Inside the soft TPE left arm of a toy dinosaur there has to be something stiff, which also forms the shoulder joint. The soft skin is moulded round it afterwards and must not slip off.

Datum: shoulder axis, at the outer face of the socket wall. The wall is 2.8 mm thick and has a 6.65 mm hole. A sector beside the hole, out to about 6 mm radius, lets a 2.2 mm wide stop swing from 30° up to 42° down. A 2.6 x 8 mm screw with a 9 mm washer head comes from inside. It must seat firmly, yet leave the arm free to turn against the friction of its skin.

The arm's middle line passes the elbow 24 mm forward and 18 down, 16.5 out, and the wrist 49 forward and 6.5 down, 14.5 out. There the skin is 14 and 10 mm thick sideways. A child pushes 5 N at the hand, 67 mm out. We need 100,000 a year.

The push at the hand decides the joint: 5 N x 67 mm on a stop about 4.5 mm from the axis is 74 N. That calls for a rigid plastic, so the bone is moulded in ABS.

A 6.4 mm peg turns in the wall's hole. It stands 0.15 mm proud of the inside, so the screw tightens on the peg and does not clamp the wall. Beside it a key, 2.2 mm wide, runs in the sector. It bears over about 2.6 x 2.6 mm, or 11 MPa, and is joined to the shank above as well as to the peg.

The bone follows the arm's bend in two flat pieces, each about 4.4 mm thick, and stops near the wrist, so the fingers stay soft. Two 2.8 mm holes between shoulder and elbow let the skin flow through and lock on. The flat steps let the mould part on one face, without slides.

CAD program (CadQuery, mm):

```python
"""Arm bone left."""

import math
import cadquery as cq

DRAFT = 1.0
FIT_DRAFT = 0.6
LEAD = 0.3
BIG_PILOT = 2.1
SHOULDER_WALL = 2.8
ARM_PEG = 6.4
ARM_KEY = 2.4
ARM_SHANK = 8.4
PEG_PROUD = 0.15
BONE_SEAM = 14.5
UPPER_BONE, UPPER_BONE_FOOT = [(4.7, 3.5, 3), (-4, 5.5, 3), (-17, -9.5, 1), (-12, -13.5, 1), (4.7, -4.5, 3)], 10
FOREARM_BONE, FOREARM_LEVEL = [(-8, -2, 1), (-24, -14.5, 6), (-35, -11.5), (-50, -4, 1), (-49, -8.5, 1), (-36.5, -16.8), (-22, -21, 6), (-7, -10.5, 1)], (12.2, 16.6)
BONE_HOLES = [(-9.4, -6.6), (-12.6, -10.2)]  # they key the skin


def contour(corners, grow=0.0, z=0.0):
    """The edges of a closed line through corners (x, y) or (x, y, radius), moved outward by grow."""
    points = [cq.Vector(c[0], c[1], z) for c in corners]
    sense = math.copysign(1, sum(a.x * b.y - a.y * b.x for a, b in zip(points, points[1:] + points[:1])))
    bends = []
    for k, corner in enumerate(corners):
        come = (points[k] - points[k - 1]).normalized()
        go = (points[(k + 1) % len(points)] - points[k]).normalized()
        turn = math.atan2(come.cross(go).z, come.dot(go))
        out = (come + go).cross(cq.Vector(0, 0, sense)).normalized()
        tip, bulge = points[k] + out * (grow / math.cos(turn / 2)), math.copysign(1, turn * sense)
        radius = max(corner[2] + grow * bulge, 0.2) if len(corner) > 2 else 0
        back = radius * math.tan(abs(turn) / 2)
        crown = tip - out * (bulge * radius * (1 / math.cos(turn / 2) - 1))
        bends.append((tip - come * back, crown, tip + go * back))
    edges = []
    for (a, crown, b), (c, _, _) in zip(bends, bends[1:] + bends[:1]):
        if (b - a).Length > 1e-6:
            edges.append(cq.Edge.makeThreePointArc(a, crown, b))
        if (c - b).Length > 1e-4:
            edges.append(cq.Edge.makeLine(b, c))
    return edges


def cone_side(a, b):
    """The conical face between two arcs about the same upright."""
    foot, head = a.arcCenter(), b.arcCenter()
    axis = (a.startPoint() - foot).cross(a.endPoint() - foot)
    profile = cq.Wire.makePolygon([foot, a.startPoint(), b.startPoint(), head], close=True)
    wedge = cq.Solid.revolve(profile, [], math.degrees(a.Length() / a.radius()), foot, foot + axis)
    return cq.Workplane(obj=wedge).faces("%CONE").val()


def slab(corners, z0, z1, draft=DRAFT):
    """An extrusion from z0 to z1 that narrows by the draft angle; a negative one widens it."""
    start = contour(corners, 0, z0)
    end = contour(corners, -abs(z1 - z0) * math.tan(math.radians(draft)), z1)
    faces = [cq.Face.makeFromWires(cq.Wire.assembleEdges(edges)) for edges in (start, end)]
    for a, b in zip(start, end):
        if a.geomType() == "LINE":
            outline = [a.startPoint(), a.endPoint(), b.endPoint(), b.startPoint()]
            faces.append(cq.Face.makeFromWires(cq.Wire.makePolygon(outline, close=True)))
        else:
            faces.append(cone_side(a, b))
    return cq.Workplane(obj=cq.Solid.makeSolid(cq.Shell.makeShell(faces)))


def oblong(x0, x1, y0, y1):
    return [(x0, y0), (x1, y0), (x1, y1), (x0, y1)]


def spun(profile, at=(0, 0)):
    """A solid of revolution about the upright through at, from (radius, z) points."""
    return cq.Workplane("XZ", origin=(*at, 0)).polyline(profile).close().revolve(360, (0, 0), (0, 1))


def post(at, d, tip, root, draft=DRAFT, lead=0.0):
    """A boss, peg or core pin, d across at its tip, that widens to its root; lead chamfers the tip."""
    way, r = math.copysign(1, root - tip), d / 2
    nose = [(r - lead, tip), (r, tip + way * lead)] if lead else [(r, tip)]
    return spun([(0, tip), *nose, (r + (abs(root - tip) - lead) * math.tan(math.radians(draft)), root), (0, root)], at)


def bore(at, d, mouth, floor, draft=FIT_DRAFT, lead=LEAD):
    """A cored hole, d across at its mouth, with a lead-in."""
    way, r = math.copysign(1, floor - mouth), d / 2
    return spun(
        [
            (0, mouth - way * 0.2),
            (r + lead, mouth - way * 0.2),
            (r + lead, mouth),
            (r, mouth + way * lead),
            (r - abs(floor - mouth) * math.tan(math.radians(draft)), floor),
            (0, floor),
        ],
        at,
    )


def make_arm_bone_left():
    """The stiff core of an arm, with the key that ends its swing. Its peg stands proud of the wall, so that the screw seats on it."""
    end = -SHOULDER_WALL - PEG_PROUD
    key = oblong(-ARM_PEG / 2 - 2.6, 0, 0.1 - ARM_KEY / 2, ARM_KEY / 2 - 0.1)
    part = (
        slab(UPPER_BONE, BONE_SEAM, UPPER_BONE_FOOT)
        .union(slab(FOREARM_BONE, BONE_SEAM, FOREARM_LEVEL[0]))
        .union(slab(FOREARM_BONE, BONE_SEAM, FOREARM_LEVEL[1]))
        .union(post((0, 0), ARM_PEG - 0.04, end, 1, FIT_DRAFT, LEAD))
        .union(post((0, 0), ARM_SHANK, 0.5, UPPER_BONE_FOOT + 0.5, FIT_DRAFT))
        .union(slab(key, 0.2 - SHOULDER_WALL, UPPER_BONE_FOOT + 0.5, -FIT_DRAFT))
        .cut(bore((0, 0), BIG_PILOT, end, UPPER_BONE_FOOT))
    )
    for c in BONE_HOLES:
        part = part.cut(bore(c, 2.8, UPPER_BONE_FOOT, FOREARM_LEVEL[1] + 1, lead=0.1))
    return part


result = make_arm_bone_left()
```
